On top of our ceiling filter unit stands a housing that carries the washable coarse filter. This job is its side wall, 6,000 a year. Measure inward from the wall's outer face and upward from the unit's lid.

- Lid: five 3.3 mm holes at 105 mm pitch, centred on the wall, 16 mm in.
- End walls: 1.5 mm aluminium, their outer faces 520 mm apart. They butt against this wall's inner face at 90 degrees. Each has a seat and a foot 20 mm wide that run right into the corner.
- Filter panel: 508 x 508 x 14 mm, underside at 109 mm, edge 2.5 mm in. It slides 7.5 mm lengthwise when taken out and must not wander sideways.
- An angle, 20 x 20 x 113 mm, is available to close a gap in the seat at mid-length.

No air may get round the panel. A hand may push it sideways with 20 N. The void is at 5 to 40 °C.

The panel needs a seat all along its edge and the lid a foot to rivet, so I laser cut the wall from 1.5 mm 5052 and fold both inward. The seat is 20 mm wide and laps the panel by 17.5 mm.

Seat and foot stop 20.5 mm short of each end, where those of the end walls fill the corner. The upright part runs on to 520 mm and covers the end walls' edges, so the corners can be welded.

At mid-length an ear 110 mm wide rises 15 mm above the seat, 1 mm higher than the panel, and guides it with 1 mm of play. A sideways push of 20 N gives 20 x 18 / (110 x 1.5² / 6) = 9 MPa at its root. The ear interrupts the seat for 114 mm, and the angle welded behind it closes that gap but for 0.5 mm at each end.

Four bend reliefs, 1.5 x 4 mm, go right through the wall beside the ends of seat and foot, and 0.5 mm also stays open between the seats at each corner. Left open, they would let air round the panel. Once the housing is welded and riveted to the lid, I therefore have all these gaps and those at the angle filled with polyurethane sealant, wiped flush with the seat. It cures before the panel goes in, so that the panel still comes out for washing.

Between the corners the foot is 30 mm wide. At 20 mm only 2.3 mm of metal would be left beside the rivet holes.

The part in build123d (millimetres):

```python
"""Housing side."""

from build123d import *

SHEET, THICK = 1.5, 3  # the lid is walked on; every bend has an inside radius of one thickness
RELIEF = 1
PLAY = 0.5
NOTCH = 2 * SHEET + RELIEF
RIVET_HOLE = 3.3
HOUSING_L = 520
HOUSING_H = 109
LEDGE = 20
EAR_W = 110
EAR_CHAMFER = 6
SOLE, FOOT_RIVETS = (440, 10), [(105 * k, 16) for k in range(-2, 3)]
EDGE_H = 14
EAR_NOTCH = EAR_W + 4 * RELIEF


def folded(points, t=SHEET, radius=None):
    """Section of folded sheet, which lies to the left of the line through the points."""
    with BuildSketch() as section:
        with BuildLine():
            Polyline(*points)
            offset(amount=t, side=Side.LEFT, kind=Kind.INTERSECTION)
        make_face()
        for before, corner, after in zip(points, map(Vector, points[1:]), points[2:]):
            turn = 1 if (corner - before).cross(Vector(after) - corner).Z > 0 else -1
            outside, inside = section.vertices().sort_by_distance(corner)[:2][::turn]
            fillet(inside, radius or t)
            fillet(section.vertices().sort_by_distance(outside)[0], (radius or t) + t)
    return section.sketch


def pierce_wall(plane, places, d):
    """Holes through the one sheet that lies in the plane."""
    with Locations(*[plane.location * Pos(at) for at in places]):
        Cylinder(d / 2, 4 * THICK, mode=Mode.SUBTRACT)


def housing_wall(length):
    """A wall along x with its foot and ledges turned to +y, and the notch for its ear."""
    with BuildPart() as wall:
        extrude(Plane.YZ * folded([(LEDGE, HOUSING_H), (0, HOUSING_H), (0, 0), (LEDGE, 0)]), length / 2, both=True)
        with Locations((0, 0, HOUSING_H)):
            Box(EAR_NOTCH, 2 * LEDGE, 2 * NOTCH, mode=Mode.SUBTRACT)
        with Locations((0, LEDGE)):  # the foot is wider between the corners
            Box(*SOLE, SHEET, align=(Align.CENTER, Align.MIN, Align.MIN))
    return wall.part


flanged = HOUSING_L - 2 * (LEDGE + PLAY)
with BuildPart() as side:
    Box(HOUSING_L, SHEET, HOUSING_H, align=(Align.CENTER, Align.MIN, Align.MIN))
    with Locations((0, 0, 0), (0, 0, HOUSING_H)):  # leaves bend reliefs, filled with sealant once the housing is on the lid
        Box(flanged + 2 * SHEET, 2 * LEDGE, 2 * NOTCH, mode=Mode.SUBTRACT)
    add(housing_wall(flanged))
    with Locations((0, 0, HOUSING_H - NOTCH)):  # plain ear
        Box(EAR_W, SHEET, NOTCH + EDGE_H + 1, align=(Align.CENTER, Align.MIN, Align.MIN))
    chamfer(side.edges().filter_by(Axis.Y).group_by(Axis.Z)[-1], EAR_CHAMFER)
    pierce_wall(Plane.XY, FOOT_RIVETS, RIVET_HOLE)

result = side.part
```
